Join the two halves of an underwater vehicle's PVC pressure hull, end to end, and carry the middle frame. Measured from the joint's middle, the halves' end faces lie 4 mm to each side; each half has a bore of 191.8 mm and is turned to 224 mm outside over its last 28.5 mm, with a 1 mm chamfer on the end's outer edge, and a 6 x 60 mm pin at 104 mm radius, at the top, lines them up. The frame's two 25 mm plates seat on a 240 mm diameter at the middle, each located by a 6 mm dowel standing 6 mm into the seat, at top and bottom. Sea water at 1.51 MPa surrounds it and pushes the halves together with 60 kN; 30 are needed a year.

The joint must stay watertight and keep both halves in line with the frame. PVC can be solvent-welded to the hull and the plates, and at 30 a year it is turned from thick tube, then drilled.

Two sockets of 224.1 mm, each 28 mm deep, leave 0.1 mm for the cement. Between them an 8 mm wide ring reaches in to the hull's own bore. The halves press on it over about 9,200 mm², so 60 kN gives 6.5 MPa, and the weld does not carry the end load.

Outside, the coupling is 250 mm across and 64 mm long. A groove 25.4 mm wide, cut down to 240 mm, holds the frame plates between its flanks. The dowel holes stand over the solid ring: with their drill points they are 8.3 mm deep, and would break through the 8 mm wall over a socket. The pin's hole is reamed to 5.95 mm, so the pin stays put while the halves are pushed on.

The model, in build123d:

```python
"""Hull coupling. z runs along the hull from the joint's middle, and x points up."""

from math import cos, radians, sin, tan
from typing import NamedTuple
from build123d import *

PITCH = {2: 0.4, 2.5: 0.45, 3: 0.5, 4: 0.7, 5: 0.8, 6: 1.0, 8: 1.25}  # ISO 261 coarse
CORE = {2: 1.6, 2.5: 2.05, 3: 2.5, 4: 3.3, 5: 4.2, 6: 5.0, 8: 6.8}  # tap drills
BOND = 0.1  # play across a solvent-welded socket
HULL_R = 112.5
HULL_WALL = 16.6
BORE_R = HULL_R - HULL_WALL
LAND_R = 112  # the hull is turned true where the coupling fits
BAND_R, BAND_HALF, BAND_GROOVE_R = 125, 32, 120
BAND_STOP = 4  # half width of the ring between the hull halves
CLOCK_PIN_R = 104
FRAME_T = 25


class Drilling(NamedTuple):
    """One kind of hole. A tapped blind hole has its thread to depth, and its core runs on below."""
    d: float
    depth: float
    through: bool = False
    tapped: bool = False
    reamed: bool = False
    flat: bool = False
    sink: float = 0

    @property
    def core_depth(self):
        return self.depth + (round(2 * PITCH[self.d] + 0.5) if self.tapped and not self.through else 0)


def outline(*corners, plane=Plane.XZ):
    """A sketch through corners (u, v); (u, v, "C", size) is chamfered and (u, v, "R", size) rounded."""
    with BuildSketch(plane) as sketch:
        Polygon(*[corner[:2] for corner in corners], align=None)
        for u, v, *edge in corners:
            if edge:
                (chamfer if edge[0] == "C" else fillet)(sketch.vertices().sort_by_distance((u, v, 0))[0], edge[1])
    return sketch.sketch


def sleeve(r0, r1, z0, z1, mode=Mode.ADD):
    revolve(outline((r0, z0), (r1, z0), (r1, z1), (r0, z1)), Axis.Z, mode=mode)


def groove(r0, r1, middle, width):
    sleeve(r0, r1, middle - width / 2, middle + width / 2, Mode.SUBTRACT)


def drill(*patterns):
    """Sinks each (places, Drilling) along -z of its places."""
    for places, hole in patterns:
        r, over = hole.d / 2, 2
        mouth = [(hole.sink / 2, over), (hole.sink / 2, 0), (r, r - hole.sink / 2)] if hole.sink else [(r, over)]
        floor = [(r, -hole.depth)]
        if hole.tapped and not hole.through:
            r = CORE[hole.d] / 2
            floor += [(r, -hole.depth), (r, -hole.core_depth)]
        point = 0 if hole.flat or hole.through else r * tan(radians(31))
        cutter = Solid.revolve(outline((0, over), *mouth, *floor, (0, -hole.core_depth - point)).face(), 360, Axis.Z)
        with Locations(*places):
            add(cutter, mode=Mode.SUBTRACT)


def frame(origin, z, x=None):
    return Plane(origin=origin, x_dir=x, z_dir=z).location


def radial(r, z, angle):
    """On a cylinder about z, looking outward, with x along the cylinder."""
    out = Vector(cos(radians(angle)), sin(radians(angle)), 0)
    return frame(out * r + Vector(0, 0, z), out, (0, 0, 1))


def circle_of(r, z, angles, up=1):
    """On a face square to z, looking along +z or -z."""
    return [frame((r * cos(radians(a)), r * sin(radians(a)), z), (0, 0, up), (1, 0, 0)) for a in angles]


DOWEL_SEAT = Drilling(5.95, 6.5, reamed=True)
BAND_DOWELS = [radial(BAND_GROOVE_R, 0, a) for a in (0, 180)]
BAND_HOLES = [(BAND_DOWELS, DOWEL_SEAT), (circle_of(CLOCK_PIN_R, BAND_STOP, [0]), Drilling(5.95, 2 * BAND_STOP + 1, through=True, reamed=True))]

socket = LAND_R + BOND / 2
with BuildPart() as band:
    revolve(outline((BORE_R, BAND_STOP, "C", 1), (socket, BAND_STOP), (socket, BAND_HALF, "C", 1), (BAND_R, BAND_HALF, "C", 1.5), (BAND_R, -BAND_HALF, "C", 1.5),
                    (socket, -BAND_HALF, "C", 1), (socket, -BAND_STOP), (BORE_R, -BAND_STOP, "C", 1)), Axis.Z)
    groove(BAND_GROOVE_R, BAND_R, 0, FRAME_T + 0.4)
    drill(*BAND_HOLES)

result = band.part
```
